Shopping stands on a floor of three boards, and this is the one along either long side of the basket. Datum is the floor's centre, x lengthwise. The middle board ends at y = 39.5 mm. M5 bolts hold this board to metal straps at (±128, 83). Wire ribs limit it to x = ±187 and y = 125, and in the corners to 47 mm from the points (±140, 78). Underneath, screw heads 9.5 mm wide and 2.75 mm high stand at (±52, 103.5) on one side of the basket; on the other side they stand 88.5 mm from the centre. One part must fit both sides, 40,000 a year. It carries up to 150 N over spans of 61 mm, gets rained on, and should be renewable.

Laminated bamboo is renewable and hard, and can be routed from board. With the grain along its 368 mm length, the slat moves mostly across its width. Both 5.5 mm bolt holes therefore lie on its centre line, and it can swell freely to either side. At 79 mm wide it leaves a 4 mm gap to the middle board for swelling and rain.

The two outer corners have a 38 mm radius. They reach 46.8 mm from the corner points, just inside the ribs. The inner corners are 5 mm, and the edges of the outline are rounded by 1 mm.

The screw heads lie differently on the two sides. A slot 12 mm wide and 3.5 mm deep, running from one position to the other, clears both, so a single part serves. The board is 7 mm thick to leave 3.5 mm over these slots. Elsewhere 150 N gives only 150 x 61 / 4 / 645 = 3.5 MPa.

CAD program (CadQuery, mm):

```python
"""Outer slat, drawn upside down: z = 0 is its underside, and +y points out of the basket. The origin is the slat's own centre, 83 mm from the floor's."""

import cadquery as cq

SIDES = (-1, 1)
M5_HOLE = 5.5
FLOOR_STRAP_X = 128
SLAT_L, SLAT_W, SLAT_T, SLAT_PITCH, SLAT_R, SLAT_CORNER_R, SLAT_EDGE = 368, 79, 7, 83, 5, 38, 1
RELIEF_W, RELIEF_DEPTH = 12, 3.5  # room for the heads of the mounting screws
BAR_PITCH = 191
HOUSING_Y = (BAR_PITCH + 1) / 2  # from the floor's centre; the screws stand PAD_Y further out on one side of the basket, and PAD_Y further in on the other
PAD_Y = 7.5
MOUNT_X = 52
SLAT_HOLES = [(s * FLOOR_STRAP_X, 0) for s in SIDES]
RELIEFS = [(s * MOUNT_X, HOUSING_Y - SLAT_PITCH) for s in SIDES]

result = (
    cq.Workplane("XY")
    .rect(SLAT_L, SLAT_W)
    .extrude(-SLAT_T)
    .edges("|Z and >Y")
    .fillet(SLAT_CORNER_R)
    .edges("|Z and <Y")
    .fillet(SLAT_R)
    .faces("|Z")
    .edges()
    .fillet(SLAT_EDGE)
    .faces(">Z")
    .workplane(origin=(0, 0, 0))
    .pushPoints(SLAT_HOLES)
    .hole(M5_HOLE)
    .pushPoints(RELIEFS)
    .slot2D(2 * PAD_Y + RELIEF_W, RELIEF_W, 90)
    .cutBlind(-RELIEF_DEPTH)
)
```
